Eight ends of square steel tube stay open on the welded floor stand of a robot, where boots and trolleys meet them and grinding dust would collect inside. This part closes one such end for good: the tube measures 90 mm outside, has 4 mm walls and 8 mm outer corner radii, and is sawn square. It carries nothing beyond a kick or a knock, must leave no edge standing out past the tube's sides, and is needed 4,800 times a year.

A flat plate of S235, the same steel as the tube, is enough, welded on all round. It is laser-cut from 3 mm sheet and needs no other work.

The outline is what matters. At 86 mm square the cap ends in the middle of the tube's 4 mm wall. It rests on 2 mm of wall all round, so it can't fall in, and leaves the outer 2 mm free as a corner for the weld. A 90 mm cap would have no such corner, and its weld would stand out past the sides.

The corner radius is 6 mm, the tube's 8 less the same 2, so that the ledge keeps its width round the corners.

The model, in build123d:

```python
"""Tube cap. It covers half of the tube's wall and leaves a corner for the weld."""

import math
from build123d import *

def corners_of(x, y, about=(0, 0)):
    return [(about[0] + i * x / 2, about[1] + j * y / 2) for i, j in ((-1, -1), (1, -1), (1, 1), (-1, 1))]


TUBE, TUBE_T, TUBE_R = 90, 4, 8
TUBE_CAP_T = 3


def outline(corners):
    """A face through corners (x, y) or (x, y, radius)."""
    points, turns = [Vector(c[0], c[1]) for c in corners], []
    for k, (here, corner) in enumerate(zip(points, corners)):
        back, on = (points[k - 1] - here).normalized(), (points[(k + 1) % len(points)] - here).normalized()
        r, half = (corner[2] if len(corner) > 2 else 0), math.radians(back.get_angle(on)) / 2
        run = r / math.tan(half)
        turns.append((here + back * run, here + (back + on).normalized() * (r / math.sin(half) - r) if r else None, here + on * run))
    with BuildSketch() as sketch:
        with BuildLine():
            for k, (start, crown, end) in enumerate(turns):
                if (turns[k - 1][2] - start).length > 1e-6:
                    Line(turns[k - 1][2], start)
                if crown is not None:
                    ThreePointArc(start, crown, end)
        make_face()
    return sketch.sketch


def pad(x, y, r=0, at=(0, 0)):
    return outline([(*p, r) for p in corners_of(x, y, at)])


with BuildPart() as part:
    extrude(pad(TUBE - TUBE_T, TUBE - TUBE_T, TUBE_R - TUBE_T / 2), TUBE_CAP_T)

result = part.part
```
